A toy robot has one 3 mm lamp in its breast. This piece spreads the light over the chest. Sizes are in mm, from the lamp's axis where it crosses the flat seat on the breast.

- The lamp's tip ends 0.2 below the seat.
- Two blind holes in the seat, 4 either side and 0.8 down, are 2.05 across at the bottom and 2.4 deep. Cement may be used.
- An opaque chest plate covers the seat from 9.8 down. Above that it leaves a gap, 9 wide at the bottom and 19 wide at 5 down.
- The plate has a window from 16.6 to 28.5 down, 14.8 wide at most.
- Under the plate is a recess 1.2 high: 5 wide from 12.5 to 25.5 down, and about 22 wide from 11.5 to 5.3 down.
- It must survive knocks from a child.
- 100,000 a year.

Light has to show in two places with a plate between them, so I make one piece with raised lobes above the plate and in its window, joined by a flat flange that hides in the recess. The flange is 1.1 thick in 1.2 of height, so the plate holds the lens down without lifting off its own seat.

The plate can't hold the top, which stands free. Two pegs, 2.0 across and 2.2 long, are cemented into the breast there.

Tinted polycarbonate, injection moulded, takes knocks that would crack polystyrene. The lobes are hollow with 1.1 walls, which avoids sink marks except over the pegs, and their inner corners are rounded. As drawn, each peg runs on as a solid post, 2.5 across, up to the top lobe's roof, and will leave a sink mark there. Before the mould is made, each peg must be cored from its tip, 1 across and 4.5 deep, which leaves about 1 of roof. The rooms of the two upper lobes join, so the lamp lights both directly. The lobe in the window gets only what leaks down the flange and behind the plate, and will be dimmer.

CAD program (build123d, mm):

```python
"""Chest lens. u runs across, v up and h outward from the seat; the lamp's axis is at u = 0, v = 165."""

import math
from itertools import combinations
from build123d import *

DRAFT = 1.5  # degrees on skins
PIN_DRAFT = 0.7
SLOPE = math.tan(math.radians(DRAFT))
TOP_LOBE = ((8.3, 160, 0), (4.5, 167.8, 0), (7, 160.2, 5), (3.6, 167, 2.6), (7.6, 158.5, 0))
BROW_LOBE = ((7.8, 160.6, 0), (7.6, 158.6, 0), (4.6, 155.5, 0), (7.1, 160, 5.2), (6, 157.4, 6.6), (4.4, 155.7, 6.4))
LOW_LOBE = ((3.4, 148.3, 0), (7.3, 139.6, 0), (5.2, 136.6, 0), (2.9, 147.7, 8), (6.7, 139.8, 6.2), (4.8, 137.1, 4.9))
LENS_WALL = 1.1
LENS_FLANGE = ((2.4, 139.6), (2.4, 152.6), (10.6, 153.6), (11, 159), (7.9, 159.6))  # joins the lobes, and lies under the chest plate
LENS_BRIDGE = ((6.4, 157, 0), (7.8, 158.7, 0), (7.8, 160.6, 0), (6.6, 163.4, 0), (6, 157.4, 5.6), (6.8, 160, 4.7), (5.6, 162.6, 3.8))  # joins the rooms of the two upper lobes
LENS_PEGS, LENS_PEG_D, LENS_PEG_LONG = ((4, 164.2), (-4, 164.2)), 2, 2.2  # cemented into the breast, they hold the top lobe down


def both(points):
    """The points, and their mirror images across u = 0."""
    return [*points, *((-p[0], *p[1:]) for p in points if p[0])]


def facets(points):
    """Planes (normal, distance) of the convex hill over the points. Its flanks have draft, and start at the points of h = 0 if there are any."""
    points = [Vector(p) for p in points]
    rim, planes = [p for p in points if p.Z == 0] or points, {}
    for a, b, c in combinations(points, 3):
        if (n := (b - a).cross(c - a)).length > 1e-6 and (n := n.normalized() * math.copysign(1, n.Z)).Z > 2 * SLOPE and all(n.dot(p - a) < 1e-6
                for p in points):
            planes[tuple(round(k, 4) for k in n)] = n, n.dot(a)
    for a, b in combinations(rim, 2):
        for n in (Vector(b.Y - a.Y, a.X - b.X), Vector(a.Y - b.Y, b.X - a.X)):
            if n.length > 1e-6 and all(n.dot(p - a) < 1e-6
                                       for p in rim) and any(p.Z > 0 and n.normalized().dot(a - p) < 2 * SLOPE * p.Z for p in points):
                n = (n.normalized() + Vector(0, 0, SLOPE)).normalized()
                planes[tuple(round(k, 4) for k in n)] = n, max(n.dot(p) for p in rim)
    return list(planes.values())


def block(points, r=0.0, wall=0.0, coved=False):
    """An armour block over the corner points (u, v, h), with edges of radius r, reaching just past the parting face.
    With wall: the room inside it, whose corners have a radius of half the wall at least if it is coved."""
    radius = max(r - wall, wall / 2) if coved else r - wall if r - wall > 0.3 else 0
    planes = [(tuple(n), d - wall - radius) for n, d in facets(points)] + [((0, 0, -1), 0.6 + wall / 3)]
    faces = []
    for n, d in planes:
        sheet = Plane(Vector(n) * d, z_dir=n)
        ring = [tuple(sheet.from_local_coords(p)) for p in ((-400, -400), (400, -400), (400, 400), (-400, 400))]
        for m, e in (p for p in planes if p[0] != n):
            out, kept = [sum(i * j for i, j in zip(m, p)) - e for p in ring], []
            for p, q, s, t in zip(ring, ring[1:] + ring[:1], out, out[1:] + out[:1]):
                kept += [p] * (s <= 0) + ([tuple(i + (j - i) * s / (s - t) for i, j in zip(p, q))] if (s <= 0) != (t <= 0) else [])
            ring = kept
        ring = [p for p, q in zip(ring, ring[1:] + ring[:1]) if math.dist(p, q) > 1e-6]
        faces += [Face(Wire.make_polygon(ring))] if len(ring) > 2 else []
    solid = Solid(Shell(faces))
    return Solid(solid.offset_3d(None, radius).shells()[0]) if radius else solid


def prism(outline, h0, h1, draft=PIN_DRAFT):
    """The outline, a face or its corners, drawn from h0 to h1. It narrows toward h1, or widens with a negative draft."""
    face = outline if isinstance(outline, Face) else Face(Wire.make_polygon([(u, v, 0) for u, v in outline]))
    face = (face if face.normal_at().Z * (h1 - h0) > 0 else -face).moved(Pos(0, 0, h0))
    if not draft:
        return Solid.extrude(face, (0, 0, h1 - h0))
    solid = Solid.extrude(face, (0, 0, h1 - h0))
    return solid.draft([f for f in solid.faces() if abs(f.normal_at().Z) < 0.01], Plane((0, 0, h0), z_dir=(0, 0, h1 - h0)), draft)


def peg(at, d, h0, h1, draft=PIN_DRAFT):
    """A round peg or bore of diameter d at h0. It narrows toward h1, or widens with a negative draft."""
    place, long = Plane((*at, h0), z_dir=(0, 0, h1 - h0)), abs(h1 - h0)
    return Solid.make_cone(d / 2, d / 2 - long * math.tan(math.radians(draft)), long, place) if draft else Solid.make_cylinder(d / 2, long, place)


def hollow(room, keep=()):
    """Takes the room out, all but the bosses and ribs to keep, and trims the shell at the parting face."""
    room = room[0].fuse(*room[1:]) if room[1:] else room[0]
    add(room.cut(*keep) if keep else room, mode=Mode.SUBTRACT)
    add(Solid.make_box(600, 600, 20, Plane((-300, -300, -20))), mode=Mode.SUBTRACT)


def chest_lens_body(wall=0.0):
    return [block(both(lobe), 0.5, wall, True) for lobe in (TOP_LOBE, BROW_LOBE, LOW_LOBE)]


def lens_flange(play):
    side = [(u + play, v + play * (1 if v > BROW_LOBE[2][1] else -1)) for u, v in LENS_FLANGE]
    return prism(side + [(-u, v) for u, v in side[::-1]], -1, LENS_WALL + play, 0)


with BuildPart() as lens:
    add([*chest_lens_body(), lens_flange(0)])
    hollow([*chest_lens_body(LENS_WALL), block(both(LENS_BRIDGE), 0, LENS_WALL, True)],
           [peg(at, LENS_PEG_D + 0.5, -2, 10, -PIN_DRAFT) for at in LENS_PEGS])
    add([peg(at, LENS_PEG_D, 0.5, -LENS_PEG_LONG, DRAFT) for at in LENS_PEGS])

result = lens.part
```
